A face-tracking mount looks out through a tiny clear pane in its shell. This ring holds the pane in the shell's opening. Datum: the opening's axis and the ring's outer face, with depth measured inward.
- The shell's opening is a cone, 6.64 mm across at the outer face, narrowing by 12 degrees a side.
- The pane is a disc 3.9 mm across and 0.75 mm thick, put in from outside. It must not fall inward.
- The camera's nose lies 1.8 mm deep, 0.4 mm below the axis, and points 15 degrees upward. It sees up to 41 degrees above level, and the ring must stay out of that view.
- Splashes reach the outer face.
- No load but a fingertip's push.
- 50,000 a year.

With the lens only 1.8 mm behind the face, depth is what counts. I make the ring 1 mm thick, which leaves 0.8 mm to the middle of the camera's nose, and sink the pane flush with its outer face.

The outside carries the same 12 degree taper as the opening and measures 6.6 mm at the face. It therefore centres itself and stops without a flange, and the taper leaves a close joint for glue. Being 0.04 mm smaller than the opening, it can sink 0.02 / tan 12° = 0.09 mm below the opening's outer face, which still leaves 0.7 mm to the middle of the nose.

The pane drops into a 3.96 mm bore and rests on a ledge 0.25 mm wide. Glue round its edge holds it there and keeps splashes out. The opening behind is 3.46 mm. At the ledge a ray at 41 degrees has risen at most 0.9 mm from the nose, well inside that opening.

It is injection moulded in black ABS. Both steps of the bore and the taper draw along the axis, so the tool needs no slides.

The part in CadQuery (millimetres):

```python
"""Camera bezel. Seats by its taper. The pane lies flush in its face, so that the lens comes up close behind.
The inner face lies on z = 0 and the outer face on z = BEZEL_T."""

import math
import cadquery as cq

CAMERA_D = 6.6
CAMERA_EYE = 3.9
BEZEL_T, EYE_TAPER, PANE_T, PANE_LEDGE = 1, 12, 0.75, 0.25


def slope(length, degrees):
    return length * math.tan(math.radians(degrees))


ring = (
    cq.Workplane("XZ")
    .polyline([
        (0, 0),
        (CAMERA_D / 2 - slope(BEZEL_T, EYE_TAPER), 0),
        (CAMERA_D / 2, BEZEL_T),
        (0, BEZEL_T),
    ])
    .close()
    .revolve(360, (0, 0), (0, 1))
    .faces(">Z")
    .workplane(origin=(0, 0, BEZEL_T))
    .cboreHole(CAMERA_EYE - 2 * PANE_LEDGE + 0.06, CAMERA_EYE + 0.06, PANE_T)
)

result = ring
```
